Five optical stacks, each 28 x 40 mm in plan and at most 0.2 kg, ride side by side in a plate reader's microscope on this tray, which also slides out by hand through a side door; 600 a year. Measured toward the door from the centre of the one guide block beneath (35 mm long, M3 threads spaced 15 x 20 mm), the stacks stand at 59 to 175 mm in steps of 29, each held by two M3 screws from above, 11.5 mm either side of its middle and 16.5 mm ahead, that reach 5 mm below its foot. A drive bar stands on top, with M3 threads at 27 mm, 14 mm either side of the centre line; the rear edge takes a circuit board at 58.5, 112.5 and 170.5 mm and a cable chain at 34.5 mm, and the door end an M4 transport screw 16 mm behind the centre line.

The tray reaches 192 mm out from a single guide block, so stiffness sets its floor: 8 mm of aluminium 6061-T6, 46 mm wide. Five stacks weigh at most 9.8 N, centred about 100 mm beyond the block. The end then sags about 9.8 x 100² x 424 / (6 x 69 000 x 1963) = 0.05 mm.

Low walls, 4 mm high, locate the stacks. Those along the sides are 40.4 mm apart, which leaves 0.2 mm on either side of a stack, and the end wall leaves the same beside the last one. Floor, walls and upright holes are milled in one set-up, so the stacks line up with each other, provided that each is pressed against the rear side wall while its screws are tightened: loose between the walls, it can turn by at least 0.4 / 28 = 0.014, or 0.8°. None of this lines them up with the guide: the four block screws have 0.2 mm of play all round, 12.5 mm from the block's centre, so the tray can turn by 0.2 / 12.5 = 0.016, or 0.9°, which moves the last stack 175 x 0.016 = 2.8 mm sideways. Before the stacks go on, the tray is therefore slid past a dial gauge that touches the inside of a side wall, turned until the reading stays within 0.05 mm over 100 mm, and screwed tight.

The long screws get 5 mm of thread in the floor. The drive bar's screws pass up through clearance holes. Threads for circuit board, cable chain and transport screw lie at half the floor's thickness, in its edges, and are made in a jig. The tray is anodised black against stray light.

CAD program (OpenSCAD, mm):

```openscad
// Cube tray. The origin is the centre of the guide block's top; the door lies toward -x, the rear toward +y.
// Places from which TRAY_X is taken away count from the middle of the plate reader.

$fn = 96;
eps = 0.01;

CLEAR = 3.4;  // clearance hole for M3
THREAD = 3;
GUIDE_H = 13;
BLOCK_HOLES = [for (x = [-7.5, 7.5], y = [-10, 10]) [x, y]];
LINK_HOLES = [32, 60];  // along the bar between the nut and the tray
LINK_AT = [-27, 46];  // the bar's middle line and its end
SCOPE_X = -30;  // the objective in use
CUBE = [28, 40, 32];
CUBE_PITCH = 29;
CUBE_HOLES = [[-11.5, -16.5], [11.5, -16.5]];
TRAY_X = 87;
TRAY_T = 8;
CUBES = [for (k = [-2:2]) SCOPE_X + k * CUBE_PITCH - TRAY_X];  // four colours, then the autofocus laser
TRAY_HALF = CUBE[1] / 2 + 3;
TRAY_END = CUBES[0] - CUBE[0] / 2 - 3.2;
CUBE_BOARD_X = -36 - TRAY_X;
CUBE_BOARD_HOLES = [47.5, -10.5, -64.5];
CUBE_BOARD_DEPTH = 6.4;
CHAIN_X = 44 - TRAY_X;
CHAIN_HOLE = -8.5;
CHAIN_DEPTH = 7;
SHIP_HEIGHT = 17;
BASE_LOCK_Y = 16;

end = TRAY_END;
half = TRAY_HALF;
lip_h = 4;
lip_t = 2.8;

// A block from three spans.
module box(x, y, z) {
    translate([x[0], y[0], z[0]])
        cube([x[1] - x[0], y[1] - y[0], z[1] - z[0]]);
}

// Holes down through the tray.
module through_holes(d, points) {
    for (p = points)
        translate([p[0], p[1], -eps])
            cylinder(d = d, h = TRAY_T + 2 * eps);
}

// A threaded hole in the back edge.
module back_hole(x, depth) {
    translate([x, half + eps, TRAY_T / 2])
        rotate([90, 0, 0])
            cylinder(d = THREAD, h = depth + eps);
}

difference() {
    union() {
        box([end, 18], [-half, half], [0, TRAY_T]);
        box([end, end + 3], [-half, half], [0, TRAY_T + lip_h]);
        for (y = [-half, half - lip_t])
            box([end + 12, end + 3 + 5 * CUBE_PITCH], [y, y + lip_t], [0, TRAY_T + lip_h]);
    }

    // Tray screws, slider link screws and cube screws
    through_holes(CLEAR, BLOCK_HOLES);
    through_holes(CLEAR, [for (x = LINK_HOLES) [LINK_AT[0], LINK_AT[1] - x]]);
    through_holes(THREAD, [for (x = CUBES, p = CUBE_HOLES) [x + p[0], p[1]]]);

    // Cube board screws and chain screw
    for (x = CUBE_BOARD_HOLES)
        back_hole(CUBE_BOARD_X - x, CUBE_BOARD_DEPTH);
    back_hole(CHAIN_X - CHAIN_HOLE, CHAIN_DEPTH);

    // Shipping lock
    translate([end - eps, BASE_LOCK_Y, SHIP_HEIGHT - GUIDE_H])
        rotate([0, 90, 0])
            cylinder(d = 4, h = 7 + eps);
}
```
